Inside a valve's terminal box, this part joins the live supply screw to a plug pin on the removable coil. It carries 0.41 A, and 1.5 A for a moment at each switch-on. Vibration must not open the connection.

Datum: the M3 terminal screw's axis on the top of the insulating block; x points toward the pin.

- A 7 mm square washer clamps the supply wire at the screw.
- A hole for a 2.2 mm tapping screw is at x = 6.3. The part must stay put with the terminal screw out.
- The block ends at x = 8.9.
- The coil pin is 2.5 mm thick, and its top is 10.75 mm below the datum. It slides in from the far side and stops at x = 16.9.
- An indicator lamp's thin lead is soldered at x = 6.9, 4.6 mm to the right seen from above, 3.4 mm up.
- A rubber seal round the pin starts at x = 24.6. An insulating fin leaves 2.3 mm to the left near the pin.

Make 100,000 a year.

One strip does three jobs here: terminal, spring and solder tag. That leaves no extra joint between supply wire and coil pin. It is stamped from 0.6 mm phosphor bronze, which conducts and stays springy, and then tinned. At 1.5 A the 3.4 mm wide leg carries 1.5/(3.4 x 0.6) = 0.7 A/mm².

The head is 7 mm wide to match the clamp washer. A second hole, 2.4 mm, takes the tapping screw that keeps the contact in place while wires are changed.

Past the block's edge the leg turns down 11 mm and then runs out over the pin. This long path makes it flexible within a small space. Its underside starts 0.3 mm below the pin's top and slopes 3° further down on its way out, so the pin lifts it and is pressed in return. The tip rises at 30° to guide the pin in.

With a level run, the 0.3 mm of lift would give only about 2 N, and the tolerances of the parts between block and pin can use up most of it, so vibration could open the connection. That is why the run slopes. The pin, which meets it 7.5 mm out from the upright leg, lifts it by 0.3 + 7.5 x tan 3° = 0.7 mm and is pressed with about 5 N.

The solder tag stands on the screwed-down head, so no solder stiffens the spring leg. Its eye is 0.8 mm. Every bend has a 1.2 mm inner radius, twice the thickness.

CAD program (build123d, mm):

```python
"""Contact. The line contact; its solder tag stands on the outer side."""

from math import cos, radians, sin
from build123d import *

BODY_H = 45
AXIS_Z = 22
PIN_D = 2.5
PIN_Z = 28
BOX_FLOOR = 3
SCREW_HOLE_D = 3.3
TB_L = 25
TB_H = 14
CLAMP_W = 7
LIVE_X = 3.6
STRIP_T = 0.6
CONTACT_W = 3.4
CONTACT_R = 1.2
FIX_X = 6.3
FIX_HOLE_D = 2.4
CONTACT_KNEE, CONTACT_TIP, TIP_ANGLE = 20, 3.5, 30
CONTACT_BITE, CONTACT_FREE = 0.3, 3  # mm, and degrees that the free lower run slopes down; together the coil's pin bends the contact by 0.7, with 5 N
CONTACT_RUN = TB_L / 2 - LIVE_X + CONTACT_R + STRIP_T / 2
CONTACT_DROP = BODY_H + BOX_FLOOR + TB_H - (AXIS_Z + PIN_Z + PIN_D / 2 - CONTACT_BITE)
KNEE_DROP = CONTACT_DROP + (CONTACT_KNEE - CONTACT_RUN) * sin(radians(CONTACT_FREE)) / cos(radians(CONTACT_FREE))
TAG_X, TAG_Y, TAG_W, EYE_Z, EYE_D = 6.9, 4.6, 3, 3.4, 0.8  # solder tag for the lamp, on the contact's fixed head


def bent_strip(path, radius, width):
    """A strip along the corner points of its middle line, seen from the side."""
    with BuildPart() as strip:
        with BuildLine(Plane.XZ) as line:
            FilletPolyline(*path, radius=radius + STRIP_T / 2)
        with BuildSketch(Plane.YZ.offset(path[0][0])):
            with Locations((0, path[0][1])):
                Rectangle(width, STRIP_T)
        sweep(path=line.wire())
    return strip.part


TOP = STRIP_T / 2
CONTACT_PATH = [(0, TOP), (CONTACT_RUN, TOP), (CONTACT_RUN, TOP - CONTACT_DROP), (CONTACT_KNEE, TOP - KNEE_DROP),
                (CONTACT_KNEE + CONTACT_TIP * cos(radians(TIP_ANGLE)), TOP - KNEE_DROP + CONTACT_TIP * sin(radians(TIP_ANGLE)))]
TAG_PATH = [(0, TOP), (TAG_Y, TOP), (TAG_Y, EYE_Z)]


def contact_head():
    half = CLAMP_W / 2
    with BuildSketch() as head:
        Polygon((-half, -half), (half, -half), (TB_L / 2 - LIVE_X - 0.5, -CONTACT_W / 2), (0, -CONTACT_W / 2), (0, 0), (-half, 0), align=None)
        mirror(about=Plane.XZ)
    return head.sketch


def contact_holes():
    with BuildSketch() as holes:
        Circle(SCREW_HOLE_D / 2)
        with Locations((FIX_X, 0)):
            Circle(FIX_HOLE_D / 2)
    return holes.sketch


side = -1

with BuildPart() as contact:
    add(bent_strip(CONTACT_PATH, CONTACT_R, CONTACT_W))
    extrude(contact_head(), STRIP_T, (0, 0, 1))
    with Locations(Location((TAG_X, 0), side * 90)):
        add(bent_strip(TAG_PATH, CONTACT_R, TAG_W))
    with Locations(Location((TAG_X, side * TAG_Y, EYE_Z), (90, 0, 0))):
        Cylinder(TAG_W / 2, STRIP_T)
        Hole(EYE_D / 2, STRIP_T)
    extrude(contact_holes(), STRIP_T, (0, 0, 1), mode=Mode.SUBTRACT)

result = contact.part
```
